The tailplane of a twin-boom drone needs its upper skin. The surface is 860 mm wide with a constant 250 mm chord and a symmetrical section 11 % thick. The skin lies on three wooden members: a leading-edge strip whose step is 2.6 mm behind the nose, a front spar at 29 to 33 mm and a rear spar that ends at 183.5 mm, where the elevator's gap begins. Between the spars stand six ribs, with 178 mm between the middle two, and a 9 mm rib closes each end.

The whole tailplane carries up to 66 N, up or down, and its skins give it stiffness in twist. Weight matters more than usual: each gram here costs 1.6 g of ballast in the nose. It flies in sun and rain, and 20 are made a year.

Ballast settles the thickness. A skin of 860 x 180 mm in 0.5 mm plywood weighs about 53 g. A 1 mm sheet would add as much again, and 85 g more in the nose. The load is mild: 66 N over 0.215 m² is about 300 Pa, and ribs and spars back the sheet.

The chord is constant, so the skin curves in one direction only. A flat laser-cut blank can therefore be bent hot to the section and keeps that shape while it is glued.

It runs from the leading edge's step to the rear face of the rear spar. Both long edges thus lie on solid wood, and the sheet never has to turn the tight nose. It stops 0.1 mm short of each tailplane end so as not to foul the parts fitted there. There are no openings in it, and paint seals it against rain.

The part in CadQuery (millimetres):

```python
"""Tail upper skin."""

import math
import cadquery as cq

BOND = 0.1
SKIN_RUN = (0.012, 0.998)  # shares of the chord at which a skin begins and ends
TAIL_CHORD = 250
TAIL_HALF = 430
TAIL_FOIL = (0.11, 0)
TAIL_SKIN = 0.5
HINGE_GAP = 1.5
ELEVATOR_CHORD = 65


def ordinate(foil, u):
    """Height of the upper side of a four-digit NACA section at u of its chord."""
    thick, camber = foil
    half = 5 * thick * (0.2969 * math.sqrt(u) - 0.126 * u - 0.3516 * u ** 2 + 0.2843 * u ** 3 - 0.1036 * u ** 4)
    return camber * (u * (0.8 - u) / 0.16 if u < 0.4 else (1 - u) * (0.2 + u) / 0.36) + half


def foil_point(foil, chord, u, off=0.0):
    """The point that lies off outside the bare aerofoil at u of its chord."""
    s = math.sqrt(u)
    back = (s - 1e-6) ** 2
    x, y = chord * u, chord * ordinate(foil, u)
    dx, dy = x - chord * back, y - chord * ordinate(foil, back)
    length = math.hypot(dx, dy)
    return x - off * dy / length, y + off * dx / length


def foil_points(foil, chord, off=0.0):
    """The upper side of a section from the nose aft."""
    a, b = (math.sqrt(u) for u in SKIN_RUN)
    return [foil_point(foil, chord, (a + (b - a) * k / 20) ** 2, off) for k in range(21)]


ELEVATOR_Y = TAIL_CHORD - ELEVATOR_CHORD
TAIL_BACK = ELEVATOR_Y - HINGE_GAP  # aft face of the tailplane's rear spar

outer = foil_points(TAIL_FOIL, TAIL_CHORD, TAIL_SKIN)
inner = foil_points(TAIL_FOIL, TAIL_CHORD)[::-1]
knots = list(range(21))

skin = (
    cq.Workplane("YZ")
    .spline(outer, parameters=knots)
    .lineTo(*inner[0])
    .spline(inner[1:], parameters=knots, includeCurrent=True)
    .close()
    .extrude(TAIL_HALF - BOND, both=True)
)

aft = (
    cq.Workplane("XY", origin=(0, TAIL_BACK, 0))
    .box(2 * TAIL_HALF, 300 - TAIL_BACK, 60, centered=(True, False, True))
)

result = skin.cut(aft)
```
